This idler drives the output wheel of a hobby servo and carries 132 mN m when the servo stalls, at up to 210 rpm otherwise. It runs on a fixed steel pin, 1.2 mm, above another gear whose top face is the height datum. That face has a gate mark round the pin, 1.7 mm across and 0.3 high.

- Input: pinion of 7 teeth, module 0.4, shift +0.45, 6.4 mm to one side, from -0.25 to 2.35. Reduction 24:7.
- Output: wheel of 20 teeth, module 0.5, shift +0.04, 7.2 mm to the other side, from 2.45 to 5.95. Reduction 20:8.
- Cover: thrust face at 6.0, with a recess round the pin, 1.9 mm across and 0.35 deep, where a gate mark can turn; above 3.4 the room round the pin is only 5.7 mm across.

Teeth are 20°, and both mates are PA6-GF30. Grease, damp air, 0 to 45 °C. Make it for 200,000 servos a year.

The narrow room above 3.4 mm decides which way up the gear stands. The 24-tooth wheel is over 10 mm across and must stay low, while the eight-tooth pinion, 5.25 mm over its tips, fits above it.

At stall the pinion carries 132 mN m at 2 mm, or 66 N. I use glass-filled PBT: it is stiff, swells little in damp air and is an unlike partner for the nylon gears on both sides. The pinion is shifted by +0.4 for thicker roots, and 0.99 mm of material remains between root and bore. Its length of 3.7 mm covers the output wheel's face to within the float of the gears.

The wheel is 2.2 mm thick at the teeth. A ring groove in its underside thins the web to 1.3 mm, so the moulding cools evenly and the teeth stay round.

A counterbore 0.35 mm deep at the bottom of the 1.22 mm bore clears the gate mark below. The gear itself is fed by a ring gate on top.

The model, in build123d:

```python
"""Third gear. z = 0 is its underside, which runs 0.05 above the height datum, the top face of the gear below."""

import math
from build123d import *

SHUT_OFF_DRAFT = 3
INSIDE_R = 0.3
LEAD_IN = 0.2
CHAMFER = 0.1
MESH_3 = (0.4, 7, 24, 0.45, 0.11, 20, 0.25)
MESH_4 = (0.5, 8, 20, 0.4, 0.04, 20, 0.25)
PINION_ADDENDUM, WHEEL_ADDENDUM = 0.85, 0.95  # in modules; short tips keep their land
BACKLASH = 0.05
PIN_PLAY = 0.02
GATE_MARK_W = 0.35
GATE_MARK_H = 0.35
MIDDLE_PIN_D = 1.2
GEAR_3_FACE, GEAR_3_H, GEAR_3_HUB_R, GEAR_3_RIM_R, GEAR_3_WEB = 2.2, 5.9, 1.7, 3.3, 1.3
DOWN = (Align.CENTER, Align.CENTER, Align.MAX)


def level(z):
    return Plane.XY.offset(z)


def polar(radius, degrees):
    return radius * math.cos(math.radians(degrees)), radius * math.sin(math.radians(degrees))


def bore(d, depth, lead_in=LEAD_IN):
    """The cutter for a hole that goes down from its origin, with a lead-in at the mouth."""
    with BuildPart() as cutter:
        Cylinder(d / 2, depth, align=DOWN)
        Cone(d / 2, d / 2 + lead_in, lead_in, align=DOWN)
    return cutter.part


def relieved_bore(d, depth):
    """The same, with a counterbore in which the gate mark of the neighbouring idler turns freely."""
    with BuildPart() as cutter:
        add(bore(d + 2 * GATE_MARK_W, GATE_MARK_H, CHAMFER))
        with Locations((0, 0, -GATE_MARK_H)):
            add(bore(d, depth - GATE_MARK_H))
    return cutter.part


def teeth(z, module, count, shift, pressure_angle, addendum, dedendum, gap_at_left):
    """An involute outline whose roots are one arc, tangent to both flanks: a tooth points to +x, or a gap to -x."""
    alpha, pitch_r = math.radians(pressure_angle), module * count / 2
    base_r, tip_r, root_r = pitch_r * math.cos(alpha), pitch_r + module * (addendum + shift), pitch_r - module * (dedendum - shift)
    thickness = math.pi / 2 + 2 * shift * math.tan(alpha) - BACKLASH / module / 2

    def roll(r):
        return math.acos(base_r / max(r, base_r))

    def half_angle(r):
        return math.degrees(thickness / count + math.tan(alpha) - alpha - math.tan(roll(r)) + roll(r))

    def arc_floor(r):
        """How deep the arc reaches that leaves the flanks at radius r."""
        half_gap = math.pi / count - math.radians(half_angle(r))
        return r * math.cos(half_gap) - r * math.sin(half_gap) * math.tan(math.pi / 4 - (half_gap + roll(r)) / 2)

    foot_r = root_r
    while arc_floor(foot_r) < root_r:
        foot_r += 0.001
    start_r = base_r if foot_r < base_r - 0.02 else foot_r
    flank = [(r, half_angle(r)) for r in (start_r, 0.6 * start_r + 0.4 * tip_r, tip_r)]
    step, foot = 360 / count, half_angle(start_r)
    with BuildSketch(level(z)) as plan:
        with BuildLine():
            for k in range(count):
                at = k * step + (180 + step / 2 if gap_at_left else 0)
                for side in (-1, 1):
                    ThreePointArc([polar(r, at + side * a) for r, a in flank])
                    if start_r > foot_r:
                        Line(polar(foot_r, at + side * foot), polar(start_r, at + side * foot))
                ThreePointArc(polar(tip_r, at - flank[-1][1]), polar(tip_r, at), polar(tip_r, at + flank[-1][1]))
                ThreePointArc(polar(foot_r, at + foot), polar(root_r, at + step / 2), polar(foot_r, at + step - foot))
        make_face()
    return plan.sketch


def pinion_teeth(z, mesh, gap_at_left=False):
    module, count, _, shift, _, pressure_angle, root_play = mesh
    return teeth(z, module, count, shift, pressure_angle, PINION_ADDENDUM, WHEEL_ADDENDUM + root_play, gap_at_left)


def wheel_teeth(z, mesh, gap_at_left=False):
    module, _, count, _, shift, pressure_angle, root_play = mesh
    return teeth(z, module, count, shift, pressure_angle, WHEEL_ADDENDUM, PINION_ADDENDUM + root_play, gap_at_left)


def coring(z, inner_r, outer_r, depth):
    """A drafted ring groove with a rounded floor, cut upward into a wheel's underside."""
    lean = depth * math.tan(math.radians(SHUT_OFF_DRAFT))
    with BuildPart() as groove:
        with BuildSketch(Plane.XZ) as section:
            Polygon((inner_r, z), (outer_r, z), (outer_r - lean, z + depth), (inner_r + lean, z + depth), align=None)
            fillet(section.vertices().group_by(Axis.Y)[-1], INSIDE_R)
        revolve(axis=Axis.Z)
    return groove.part


with BuildPart() as gear:
    extrude(wheel_teeth(0, MESH_3, gap_at_left=True), GEAR_3_FACE)
    extrude(pinion_teeth(GEAR_3_FACE, MESH_4), GEAR_3_H - GEAR_3_FACE)
    add(coring(0, GEAR_3_HUB_R, GEAR_3_RIM_R, GEAR_3_FACE - GEAR_3_WEB), mode=Mode.SUBTRACT)
    with Locations(Location((0, 0, 0), (180, 0, 0))):
        add(relieved_bore(MIDDLE_PIN_D + PIN_PLAY, GEAR_3_H), mode=Mode.SUBTRACT)

result = gear.part
```
